Two covers close the belt and cable rooms on either side of a robot's shoulder. Tea and syrup splash them, and they are wiped daily. Design the seal under each cover.

The seat is a flat machined rim on an aluminium casting. Put the datum at the centre of its large end; x runs to the centre of the small end, 111.4 mm away. The rim's outline wraps two circles of 63.4 and 45.4 mm radius, and its land is 4.9 to 5.6 mm wide. Four M3 screws hold the cover, at x = 52, y = ±50.8 and x = 85, y = ±45.4 mm. Each stands in a round boss of 4.3 mm radius that reaches into the room. The tightened seam should be 0.8 mm. The cover is an ABS shell 40 mm deep, whose 2.5 mm wall stands on the seal.

The covers come off for belt service, so the seal must bear being opened. 240 a year.

EPDM stands up to water, syrup and repeated opening. The sheet is soft closed-cell sponge of 1.5 mm; closed to 0.8 mm it is squeezed by 47%, enough to take up small waves in rim and cover. A solid sheet of 1 mm would seal only near the screws. The large end reaches 115 mm beyond them: at about 1 MPa, solid rubber would push back on the 305 mm of wall there with 305 x 2.5 x 1 = 760 N, which would bend the cover by about 1 mm, five times the squeeze of 0.2 mm, so that end might leak. The sponge needs about a tenth of that force, 76 N, which bends the cover by about 0.1 mm and leaves 0.6 mm of the 0.7 mm squeeze.

Sponge is too soft to set the seam, so a stainless steel ring of 3.2 x 6 x 0.8 mm lies in each screw hole and stops the cover at 0.8 mm.

The outside follows the rim's edge, with radii of 63.4 and 45.4 mm. The band is 5 mm wide, so it hangs over the land by 0.1 mm at most. At each screw it widens to a radius of 4.7 mm round a 6 mm hole, which leaves 1.7 mm of sponge round the ring.

The shape is symmetrical about the line of centres, so the same gasket fits both sides when turned over. It is cut from sheet by laser; 240 a year does not call for a cutting die.

The part in CadQuery (millimetres):

```python
"""Shoulder cover gasket."""

import math
import cadquery as cq

cheek = (64, 46)
centres = 111.4
screws = (52, 85)
GASKET = 1.5  # soft closed-cell EPDM sponge, before it is squeezed
STOP_RING = 6  # outside of the steel rings, 0.8 thick, that stop the cover at the right seam


def polar(r, angle):
    return r * math.cos(math.radians(angle)), r * math.sin(math.radians(angle))


def cover_screws():
    """Where a side cover is screwed, along and across it."""
    (big, small), slope = cheek, (cheek[0] - cheek[1]) / centres
    return [(x, side * round((big - slope * x) / math.sqrt(1 - slope ** 2) - 5.5, 1)) for x in screws for side in (-1, 1)]


def two_circles(big, small, apart):
    """The outline round two circles, the big one at the origin."""
    lean = math.degrees(math.acos((big - small) / apart))
    x, y = polar(small, lean)
    return (
        cq.Workplane("XY")
        .moveTo(*polar(big, lean))
        .threePointArc((-big, 0), polar(big, -lean))
        .lineTo(apart + x, -y)
        .threePointArc((apart + small, 0), (apart + x, y))
        .close()
    )


big, small = (r - 0.6 for r in cheek)
window = two_circles(big - 5, small - 5, centres).extrude(GASKET).cut(
    cq.Workplane("XY").pushPoints(cover_screws()).circle(4.7).extrude(GASKET)
)
holes = cq.Workplane("XY").pushPoints(cover_screws()).circle(STOP_RING / 2).extrude(GASKET)

result = two_circles(big, small, centres).extrude(GASKET).cut(window).cut(holes)
```
